On top of a stacker's lifting ram sits a head with a chain sheave. This piece is the head's foot, between the ram's rod and the two side plates that hold the sheave.

Heights are below the sheave's axis, on the ram's centre line:
- rod: 32 mm in diameter, its end at 76 mm;
- side plates: 8 mm thick, 60 mm wide, inner faces 45 mm apart, lower edges at 92 mm;
- sheave: 120 mm in diameter;
- with the ram down, its fixed gland comes up to 112 mm;
- the chain runs pass 52 mm in front of and behind the centre line.

The rod pushes up with 21.2 kN. The head must not turn or lift off in use, but must come off for service. 2,000 a year.

The force is pure push, so the rod can simply stand in a blind hole and needs no thread. A block of S355 flat bar, 60 x 45 x 36 mm, fits between the side plates and is welded to them over its upper 26 mm. It reaches from 66 to 102 mm below the axis, 6 mm under the sheave and 10 mm over the gland.

The hole is 32.5 mm wide and 26 mm deep, so the head slips on after powder coating. The floor above the rod is 10 mm thick; its shear stress is 21,200 / (π x 32.5 x 10) = 21 MPa. One M8 set screw from the side, at half the hole's depth, stops the head turning on the rod and lifting off it, and lets the head off again. The rod itself can turn in its cylinder; the two taut chain runs keep it and the head square. Sawing, one bore and one tapped hole make the piece.

CAD program (FreeCAD, mm):

```python
"""Head socket. The origin is on its underside, 102 mm below the sheave's axis, and z points up."""

import FreeCAD as App
import Part
from FreeCAD import Vector

ROD_D = 32
HEAD_W = 60
HEAD_GAP = 45
HEAD_SOCKET_H = 36
HEAD_SOCKET_DEPTH = 26

block = Part.makeBox(HEAD_W, HEAD_GAP, HEAD_SOCKET_H, Vector(-HEAD_W / 2, -HEAD_GAP / 2, 0))
bore = Part.makeCylinder((ROD_D + 0.5) / 2, HEAD_SOCKET_DEPTH)
screw_hole = Part.makeCylinder(
    8 / 2, HEAD_W / 2, Vector(0, 0, HEAD_SOCKET_DEPTH / 2), Vector(1, 0, 0)
)  # M8 set screw

result = block.cut(bore).cut(screw_hole)
Part.show(result)
```
